Users of a dial gauge turn this ring to set zero. It carries the outer dial and the crystal. Heights are from its rear face.
- Turns on a 74.38 mm case register, over a drag ring standing out to 74.6 mm.
- Kept on by a fixed plate, 75.8 mm across, from 3.5 to 5.5 mm, which may sit 0.2 mm off centre.
- A clamp shoe presses on its outside at 78 mm diameter, over the first 1.5 mm.
- Dial: 78.2 mm, resting at 7.8 mm, kept from turning by a 1 mm pin at the bottom.
- Above it, a 78.3 mm ring and a 78.2 mm crystal, its 45° bevel from 11.8 to 13.3 mm. A removable O-ring, 77 × 1.5 mm, must press the crystal down.
- Oily fingers; 95 mm across at most.
- 3,000 a year.

Everything here is round, and the bores open step by step toward the front. The bezel can therefore be turned from aluminium tube with all bores in one chucking. It is black anodised, not painted, because the clamp would wear through paint.

From the back: a lip of 74.5 mm bore ends at 3.4 mm, 0.1 mm short of the plate. The plate covers it by 0.65 mm, or 0.45 mm when off centre. A 76.6 mm recess clears the plate's rim. At 7.8 mm the bore steps to 78.4 mm, and the dial rests on that ledge. A 0.99 mm hole through the wall grips the dial's pin.

The O-ring sits in a groove 79.8 mm across, from 11.4 to 13.2 mm. Its front corner pushes the ring against the crystal's bevel, and so down.

Outside, a 78 mm skirt 2 mm long leaves room for the shoe. The 85 mm body gives the grip. Its sloped front still leaves 0.65 mm of wall at the groove's front corner. The thinnest place is the inner edge of the lip in front of the groove, where the bore's chamfer leaves 0.6 mm.

The part in CadQuery (millimetres):

```python
"""Bezel."""

import cadquery as cq

SHAKE = 0.1
EDGE = 0.3
PLATE_T = 2
BRIDGE_T = 1.5
PILLAR_L = 5
BRIDGE_LEVEL = 4
TRAIN_LEVEL = BRIDGE_LEVEL + BRIDGE_T
PLATE_LEVEL = TRAIN_LEVEL + PILLAR_L
CASE_D = 78
REGISTER = 74.5
INNER_DIAL_T = 2
OUTER_DIAL_T = 0.8
INNER_DIAL_LEVEL = PLATE_LEVEL + PLATE_T
OUTER_DIAL_LEVEL = INNER_DIAL_LEVEL + INNER_DIAL_T + 0.3
RING_H = 2.7
RING_LEVEL = OUTER_DIAL_LEVEL + OUTER_DIAL_T
CRYSTAL_LEVEL = RING_LEVEL + RING_H
GASKET_D, GASKET_CORD, GASKET_SQUEEZE, GROOVE_W = 77, 1.5, 0.1, 1.8  # squeeze: at each face
GASKET_LEVEL = CRYSTAL_LEVEL + 1.25
GROOVE_D, GROOVE_FRONT = GASKET_D + 2 * (GASKET_CORD - GASKET_SQUEEZE), GASKET_LEVEL + GASKET_CORD / 2 - GASKET_SQUEEZE
BEZEL_D, BEZEL_BORE, BEZEL_FACE_D, BEZEL_SLOPE = 85, 78.4, 79.4, 1.8
BEZEL_BACK, BEZEL_L, SKIRT_D, SKIRT_L, RECESS_D = 7, 14.1, CASE_D, 2, 76.6
LIP_L, LEDGE, GROOVE_AT = (level - BEZEL_BACK for level in (PLATE_LEVEL - SHAKE, OUTER_DIAL_LEVEL, GROOVE_FRONT - GROOVE_W))
DIAL_PIN_HOLE = 0.99
DIAL_PIN_AT = LEDGE + 0.25

profile = [
    (REGISTER / 2 + EDGE, 0),
    (SKIRT_D / 2, 0),
    (SKIRT_D / 2, SKIRT_L),
    (BEZEL_D / 2 - EDGE, SKIRT_L),
    (BEZEL_D / 2, SKIRT_L + EDGE),
    (BEZEL_D / 2, BEZEL_L - BEZEL_SLOPE),
    (BEZEL_FACE_D / 2, BEZEL_L),
    (BEZEL_BORE / 2 + EDGE, BEZEL_L),
    (BEZEL_BORE / 2, BEZEL_L - EDGE),
    (BEZEL_BORE / 2, GROOVE_AT + GROOVE_W),
    (GROOVE_D / 2, GROOVE_AT + GROOVE_W),
    (GROOVE_D / 2, GROOVE_AT),
    (BEZEL_BORE / 2, GROOVE_AT),
    (BEZEL_BORE / 2, LEDGE),
    (RECESS_D / 2, LEDGE),
    (RECESS_D / 2, LIP_L),
    (REGISTER / 2, LIP_L),  # this lip is trapped behind the main plate
    (REGISTER / 2, EDGE),
]
bezel = cq.Workplane("XZ").polyline(profile).close().revolve(360, (0, 0), (0, 1))

dial_pin_hole = (
    cq.Workplane("XZ", origin=(0, -BEZEL_D / 2, DIAL_PIN_AT))
    .circle(DIAL_PIN_HOLE / 2)
    .extrude((BEZEL_D - REGISTER) / 2, both=True)
)

result = bezel.cut(dial_pin_hole)
```
